For the filler of a 10 litre spray tank we want a screw cap that a farmer can work by hand. The neck is 14 mm tall above the tank's shoulder, with an M56 x 3 outside thread starting 4.2 mm up and a narrow sealing lip on top. A flat rubber gasket, 56.2 mm across and 2 mm thick, stays in the cap and is squeezed to 1.7 mm. The pump draws 3.5 L/min, so air must get in. A bought push-in rubber valve does this and also lets pressure out: it buttons into a 5 mm hole in a wall 2.5 mm thick, and its 12 mm umbrella has to cover the outlet openings. Closing torque is about 2 N m. Farm chemicals and sun. 300 a year.

At 300 a year I turn the cap from HDPE bar rather than build a mould with an unscrewing core. HDPE stands up to the chemicals, but plain HDPE turns brittle in the sun, so the bar must be a UV-stabilised grade.

The crown is 2.5 mm thick, as the valve's groove asks, with a 5 mm hole in the middle. Two 1.5 mm breather holes lie 4.4 mm from the centre, under the umbrella, which lifts to let air out.

The thread stops 4.15 mm short of the sealing face. The gasket sits in that plain stretch, 0.2 mm oversize, so it stays in when the cap is off.

The cap is 15 mm tall overall. Screwed down, its rim stops 3.2 mm above the tank's shoulder, so the gasket always seats first. About 7.4 mm of thread engages, or two and a half turns.

The outside is 65 mm across, so 2 N m takes a pair of 31 N forces at the rim. If the side were smooth, a hand in wet gloves, with a friction of about 0.2, would have to squeeze it with 155 N, which is too much for fingers. So the side has eight grip flutes, 2 mm deep and 12 mm long, milled from the rim with a 16 mm cutter; they leave 2.5 mm of wall outside the thread and stop 3 mm below the top, clear of its rounded edge. Halfway up its flank a flute leans 23° to the side, and the friction is worth another 11°, so fingers that bear there need to squeeze with only 31 N / tan 34°, or about 46 N. The top edge has a 2 mm radius.

The part in CadQuery (millimetres):

```python
"""Filler cap. The face that presses the gasket is at z = 0."""

import cadquery as cq

LEAD_IN = 0.5
FILLER_D = 56
FILLER_CAP_D, FILLER_CAP_H, FILLER_CAP_FILLET = 65, 15, 2
FLUTES, FLUTE_D, FLUTE_DEPTH, FLUTE_L = 8, 16, 2, 12
CAP_T = 2.5
VENT_D = 5
BREATHER_D = 1.5
BREATHER_R = 4.4
BREATHERS = [(s * BREATHER_R, 0) for s in (1, -1)]


def turned(profile):
    """A solid of revolution about z from points (radius, z)."""
    return cq.Workplane("XZ").polyline(profile).close().revolve(360, (0, 0), (0, 1))


r, bore, rim = FILLER_CAP_D / 2, FILLER_D / 2, CAP_T - FILLER_CAP_H
cap = turned([(VENT_D / 2, 0), (bore, 0), (bore, rim + LEAD_IN), (bore + LEAD_IN, rim), (r, rim), (r, CAP_T), (VENT_D / 2, CAP_T)])
cap = cap.faces(">Z").edges(cq.selectors.RadiusNthSelector(-1)).fillet(FILLER_CAP_FILLET)
cap = cap.cut(cq.Workplane("XY").pushPoints(BREATHERS).circle(BREATHER_D / 2).extrude(CAP_T))

# Grip flutes for wet gloves, milled from the rim; they end below the rounded top edge.
flutes = (
    cq.Workplane("XY", origin=(0, 0, rim))
    .polarArray(r + FLUTE_D / 2 - FLUTE_DEPTH, 0, 360, FLUTES)
    .circle(FLUTE_D / 2)
    .extrude(FLUTE_L)
)

result = cap.cut(flutes)
```
